Please design the sliding jaw of a carton clamp. It presses on one side of a carton, 700 long and 240 high.

Datum is the carton's top edge, on the jaw's middle line. Above it, against the jaw's inner face, is a carriage plate, 270 wide, from 20 to 90 up. It takes four M8 screws at ±50, 35 and 75 up. Two guide rods end at the inner face at ±103, 55 up, each tapped M12. The cylinder pulls on the carriage, also 55 up, with 1.7 kN.

A rubber pad, 600 x 150, covers the inner face from 15 to 165 below the datum. It is 8 thick, but its lowest 15 are bevelled down to 1, so it presses from 15 to 150 below. The jaw must guide itself over a carton that stands up to 20 mm too far out, and must not touch the floor under it. The arm lifts this weight, so keep it light. 40 a year.

The pad's push is centred about 82 below the carton's top, and the carriage ends 20 above it. The plate therefore bends with 1,700 x 102 = 0.17 kN m. In 9.53 mm 5052-H32, counting only the carriage's 270 width, that is 42 MPa, against a yield of about 160. Steel would weigh three times as much for the same plate, and this alloy bends without cracking.

It is laser-cut 620 wide, so the pad lies fully on it. The foot is bent outward by 25° over 52 mm. It leads 22 mm out and ends about 16 above the floor. The inside bend radius is 15.

Above the carton only the carriage needs support, so both upper corners are cut off, 75 down and 175 across. Two 13.5 holes take the rods' screws and four 9 mm holes the carriage's, drilled in a jig after bending.

CAD program (build123d, mm):

```python
"""Moving paddle. The carton's top edge is at z = -1415, the jaw's middle line at y = 0 and its inner face at x = 278; z points up and x away from the carton."""

import math
from typing import NamedTuple
from build123d import *

T10 = 9.53
LEAD_IN = 0.6  # chamfer at the mouth of a seat
COARSE = {4: 0.7, 5: 0.8, 6: 1, 8: 1.25, 10: 1.5, 12: 1.75, 16: 2, 20: 2.5}
CLEARANCE = {4: 4.5, 5: 5.5, 6: 6.6, 8: 9, 10: 11, 12: 13.5, 16: 17.5, 20: 22}
FORE = (-1, 0, 0)
AFT = (1, 0, 0)
STANDING = (Align.CENTER, Align.CENTER, Align.MIN)


class Bore(NamedTuple):
    """A round hole. how: cut (with the outline), drill, tap, ream, mill or bore. sink: the diameter of its countersink."""
    how: str
    d: float
    at: tuple
    along: tuple
    depth: float
    pitch: float = 0
    sink: float = 0
    blind: bool = False

    @property
    def pilot_depth(self):
        return self.depth + 3 * self.pitch * self.blind

    @property
    def pilot_d(self):
        return {"tap": round(self.d - self.pitch + 0.01, 1), "ream": round(self.d - (0.3 if self.d <= 13 else 0.5), 1)}.get(self.how, self.d)


def bores(how, d, points, along, depth, pitch=None, sink=0, blind=False):
    pitch = (pitch or COARSE[d]) if how == "tap" else 0
    sink = sink or (d + 2 * LEAD_IN if how in ("ream", "bore") else 0)
    return [Bore(how, d, tuple(p), tuple(along), depth, pitch, sink, blind) for p in points]


def sin(angle):
    return math.sin(math.radians(angle))


def cos(angle):
    return math.cos(math.radians(angle))


def polar(r, angle, centre=(0, 0)):
    return centre[0] + r * cos(angle), centre[1] + r * sin(angle)


def corners(x, y):
    return [(x, y), (-x, y), (-x, -y), (x, -y)]


def facing(origin, z_dir):
    return Plane(origin=origin, z_dir=z_dir).location


CARTON = (540, 700, 240)
DECK_Z = -1400
DECK_W = 620
RUBBER_T = 8
PADDLE_X = CARTON[0] / 2 + RUBBER_T  # the paddles' inner faces
FLARE_Z, FLARE_L, FLARE_ANGLE, FLARE_R = -1592, 52, 25, 15  # the flared foot and the pad's bevel lead the open jaw over a carton that stands up to 20 too far out
BEAM_H = 80
GUIDE_Y = 103
GUIDE_Z = DECK_Z + BEAM_H / 2
CARRIAGE = (270, 70)
CARRIAGE_SCREW_Y = 50
MOVING_PADDLE_TOP = GUIDE_Z + CARRIAGE[1] / 2
PADDLE_SHOULDER = (75, (DECK_W - CARRIAGE[0]) / 2)  # the moving paddle's upper corners are cut off: down, across


def paddle_line(top):
    """A paddle's inner face, on the +x side."""
    return [(PADDLE_X, top), (PADDLE_X, FLARE_Z), polar(FLARE_L, FLARE_ANGLE - 90, (PADDLE_X, FLARE_Z))]


def paddle_holes(size, points):
    return bores("drill", CLEARANCE[size], [(PADDLE_X + T10, y, z) for y, z in points], FORE, T10)


GUIDES = [(-GUIDE_Y, GUIDE_Z), (GUIDE_Y, GUIDE_Z)]
CARRIAGE_SCREWS = [(y, GUIDE_Z + z) for y, z in corners(CARRIAGE_SCREW_Y, 20)]
GUIDE_SCREW_HOLES, CARRIAGE_SCREW_HOLES = paddle_holes(12, GUIDES), paddle_holes(8, CARRIAGE_SCREWS)
MOVING_PADDLE_HOLES = GUIDE_SCREW_HOLES + CARRIAGE_SCREW_HOLES


def strip_section(line, t, r):
    """A bent strip seen on edge, in the x-z plane: line is its outside, and it turns left at each corner."""
    points = [Vector(*p) for p in line]
    left = [(b - a).normalized().rotate(Axis.Z, 90) for a, b in zip(points, points[1:])]
    mitres = [left[0], *((m + n) / (1 + m.dot(n)) for m, n in zip(left, left[1:])), left[-1]]
    inner = [p + m * t for p, m in zip(points, mitres)]
    with BuildSketch(Plane.XZ) as section:
        with BuildLine():
            FilletPolyline(*points, radius=r + t)
            FilletPolyline(*inner, radius=r)
            Line(points[0], inner[0])
            Line(points[-1], inner[-1])
        make_face()
    return section.sketch


def add_holes(holes):
    for h in holes:
        with Locations(facing(h.at, h.along)):
            Cylinder(h.d / 2, h.depth, align=STANDING, mode=Mode.SUBTRACT)
            if h.sink:
                Cone(h.sink / 2, h.d / 2 - 0.1, (h.sink - h.d) / 2 + 0.1, align=STANDING, mode=Mode.SUBTRACT)
            if h.blind:
                Cylinder(h.pilot_d / 2, h.pilot_depth, align=STANDING, mode=Mode.SUBTRACT)
                with Locations((0, 0, h.pilot_depth)):
                    Cone(h.pilot_d / 2, 0, 0.3 * h.pilot_d, align=STANDING, mode=Mode.SUBTRACT)


def bent_strip(line, t, r, width, holes=()):
    with BuildPart() as piece:
        extrude(strip_section(line, t, r), amount=width / 2, both=True)
        add_holes(holes)
    return piece.part


down, wide = PADDLE_SHOULDER
with BuildPart() as paddle:
    add(bent_strip(paddle_line(MOVING_PADDLE_TOP), T10, FLARE_R, DECK_W, MOVING_PADDLE_HOLES))
    with BuildSketch(Plane.YZ.offset(PADDLE_X)):
        Polygon((DECK_W / 2, MOVING_PADDLE_TOP - down), (DECK_W / 2, MOVING_PADDLE_TOP), (DECK_W / 2 - wide, MOVING_PADDLE_TOP), align=None)
        mirror(about=Plane.YZ)
    extrude(amount=T10, dir=AFT, mode=Mode.SUBTRACT)

result = paddle.part
```
